Under the front edge of a drone's removable cabin hatch, something must bridge the fuselage from one side sill to the other and give the hatch a firm, rainproof seat. It bonds to the rear face of a 9 mm plywood frame, 196.5 mm behind the nose. There the body is about 235 mm wide at the sills, and its curved back rises about 41 mm above them. The hatch skin is 0.5 mm thick. A self-adhesive foam tape, 6 mm wide and 3 mm thick, lies between and should be squeezed to 2 mm. Two lugs for the hatch's front screws are bonded to the rear of the bridge, and each may pull up with about 40 N in cruise. Sixty a year.

The seal works only if the gap under the hatch is even all the way round, so the bow's upper face follows the fuselage's curve at a constant 2 mm below the hatch skin. That squeezes the 3 mm tape by a third.

The section also changes slightly from front to rear, because the nose is still widening here. A bent strip would miss that; printing in PA12 gives it directly, without a tool.

I make the bow 8 mm wide, which leaves 1 mm beside the 6 mm tape on each side. It is 12 mm deep, for stiffness between the sills and to give the two lugs a face to bond to. Its ends are cut to stand on the sills. Its front face is flat against the plywood frame and glued along the whole arch, so the frame shares the pull of the screws.

The part in CadQuery (millimetres):

```python
"""Cabin front bow, drawn where it lies in the aircraft: x to port from the centre line, y aft from the nose, z up from the ground."""

from math import cos, hypot, radians, sin, sqrt
import cadquery as cq

BODY_WALL = 0.5
FIT = 0.05  # between the bow's ends and the sills
BODY = [(0, 6, 466, 476), (8, 34, 448, 496), (30, 68, 428, 522), (100, 116, 398, 571), (250, 152, 373, 631), (450, 167, 358, 682),
        (750, 168, 349, 717), (1100, 160, 345, 718), (1450, 148, 344, 696), (1800, 134, 348, 662), (2150, 119, 358, 628),
        (2450, 103, 378, 602), (2685, 88, 400, 584)]
FULLNESS = 0.045  # how far the section stands outside an ellipse at its shoulders


def along(rows, s, ease=lambda v: v):
    """The row at station s, on fair curves that pass through the given rows and never overshoot them."""
    keys = [ease(r[0]) for r in rows]
    k = max([0] + [i for i, key in enumerate(keys[:-1]) if key <= ease(s)])
    step = keys[k + 1] - keys[k]
    t, out = (ease(s) - keys[k]) / step, []
    for c in range(1, len(rows[0])):
        rate = lambda i: (rows[i + 1][c] - rows[i][c]) / (keys[i + 1] - keys[i])

        def slope(i):
            if i in (0, len(rows) - 1):
                return rate(min(i, len(rows) - 2))
            p, q, a, b = rate(i - 1), rate(i), keys[i] - keys[i - 1], keys[i + 1] - keys[i]
            return 3 * (a + b) / ((a + 2 * b) / p + (2 * a + b) / q) if p * q > 0 else 0

        out.append((1 + 2 * t) * (1 - t) ** 2 * rows[k][c] + t * (1 - t) ** 2 * step * slope(k)
                   + t * t * (3 - 2 * t) * rows[k + 1][c] + t * t * (t - 1) * step * slope(k + 1))
    return out


def steps(a, b, count):
    return [a + (b - a) * k / count for k in range(count + 1)]


def body_lines(y, inset=0.0):
    """Half width, bottom and top of the fuselage at y, or of a face that lies inset inside its skin."""
    lines = lambda y: along(BODY, max(y, 0), sqrt)
    return [v + way * inset * hypot(1, b - a) for v, a, b, way in zip(lines(y), lines(y - 0.5), lines(y + 0.5), (-1, 1, -1))]


def oval(lines, angle):
    """x and z on the fuselage's section; the angle rises from the widest line."""
    half, bottom, top = lines
    a = radians(angle)
    r = 1 + FULLNESS * sin(2 * a) ** 2
    return half * r * cos(a), (top + bottom) / 2 + (top - bottom) / 2 * r * sin(a)


def body_angle(y, z, inset=0.0):
    low, high, lines = -90, 90, body_lines(y, inset)
    for _ in range(24):
        middle = (low + high) / 2
        low, high = (middle, high) if oval(lines, middle)[1] < z else (low, middle)
    return low


SEAT_FRAME_T = 9
CABIN_HATCH = (192, 1132, 573, 547)
SILL_DOWN = 1.5
BOW_W = 8
BOW_DEPTH = 12
GASKET_GAP = 2
BOW_END = SEAT_FRAME_T / 2 + BOW_W


def sill_z(hatch, y):
    return hatch[2] + (hatch[3] - hatch[2]) * (y - hatch[0]) / (hatch[1] - hatch[0])


def arch(hatch, outer, inner):
    """Spans the fuselage from sill to sill under the front end of a hatch, between two depths under the skin."""

    def run(y, inset):
        start = body_angle(y, sill_z(hatch, y) - SILL_DOWN + FIT, inset)
        lines = body_lines(y, inset)
        return [oval(lines, a) for a in steps(start, 180 - start, 16)]

    def section(y):
        top, under = run(y, outer), run(y, inner)[::-1]
        return (
            cq.Workplane("XZ", origin=(0, y, 0))
            .spline(top, parameters=range(len(top)))
            .lineTo(*under[0])
            .spline(under, parameters=range(len(under)))
            .close()
            .val()
        )

    stations = [hatch[0] + v for v in (SEAT_FRAME_T / 2, BOW_END)]
    return cq.Workplane(obj=cq.Solid.makeLoft([section(y) for y in stations], True))


result = arch(CABIN_HATCH, BODY_WALL + GASKET_GAP, BODY_WALL + GASKET_GAP + BOW_DEPTH)
```
